Forty times a year we need a fixed white sleeve round the drive that turns a robot's head. It hides the drive and keeps fingers away from it, and it also holds down the collar shell at its foot.

Heights count from the torso's top plate, on the neck axis. The collar is 3 mm thick and lies on the plate. The drive is 56 mm in diameter and 50.5 mm high. Above it a ring of 68 mm diameter turns with the head, and its underside is at 51 mm. The plate has five M3 threads on an 82 mm circle, at 30, 150, 210, 270 and 330°, where 90° is straight back. Head cables come up through a 16 mm hole 40 mm behind the axis and continue outside the sleeve. At its foot the collar leaves 54 mm to either side of the axis and 49 mm to the rear.

The sleeve is a plain tube with a flange. It could be turned, but from solid bar most of the material would be chips, so I sinter it in PA12 and paint it white.

The tube is 66 mm outside and 60 mm inside, which leaves 2 mm round the drive and nearly matches the turning ring above. It stands on the collar at 3 mm and ends at 50 mm, so there is 1 mm of air below the ring.

The flange is 94 mm across and 3 mm thick, inside the 49 mm that the collar leaves at the rear. Five M3 × 14 screws pass through flange and collar into the plate, so the same screws hold both.

Where the cables rise, the flange has a 16 mm slot that is open to its edge. The cables lie in it from the side and needn't be threaded. A 1.5 mm chamfer fills the corner between tube and flange.

The model, in CadQuery:

```python
"""Neck sleeve, drawn where it stands in the torso: the top plate's upper face, from which the brief counts heights, is at z = 468 (NECK_Z)."""

import math
import cadquery as cq

CLEAR = {2: 2.4, 2.5: 2.9, 3: 3.4, 4: 4.5, 5: 5.5, 6: 6.6}

XS_LENGTH = 52
XS_RISE = 6
XS_Z_REAR = -XS_LENGTH + 1.5
FRAME_TOP = 458
TOP_T = 10
SHELL_WALL = 3
NECK_Z = FRAME_TOP + TOP_T
NECK_DUCT = (0, 40, 16)  # the cables to the head: x, y, hole
NECK_D = 66
NECK_FLANGE = 94
NECK_CIRCLE = 82
NECK_OUT = NECK_Z - XS_Z_REAR + XS_RISE


def polar(r, angle):
    return r * math.cos(math.radians(angle)), r * math.sin(math.radians(angle))


NECK_SCREWS = (30, 150, 210, 270, 330)
NECK_FOOT = NECK_Z + SHELL_WALL


def make_neck_sleeve():
    r, top = NECK_D / 2, NECK_OUT - 6.5
    rim, flange_top = NECK_FLANGE / 2, NECK_FOOT + 3
    sleeve = (
        cq.Workplane("XZ")
        .polyline([
            (r - 3, NECK_FOOT),
            (rim, NECK_FOOT),
            (rim, flange_top - 0.8),
            (rim - 0.8, flange_top),
            (r + 1.5, flange_top),
            (r, flange_top + 1.5),
            (r, top - 0.6),
            (r - 0.6, top),
            (r - 3, top),
        ])
        .close()
        .revolve(360, (0, 0, 0), (0, 1, 0))
    )
    foot = cq.Workplane("XY", origin=(0, 0, NECK_FOOT))
    screws = (
        foot.pushPoints([polar(NECK_CIRCLE / 2, a) for a in NECK_SCREWS])
        .circle((CLEAR[3] + 0.1) / 2)
        .extrude(3)
    )
    x, y, hole = NECK_DUCT
    duct = foot.center(x, (y + 60) / 2).slot2D(60 - y + hole, hole, 90).extrude(5)
    return sleeve.cut(screws).cut(duct)


result = make_neck_sleeve()
```
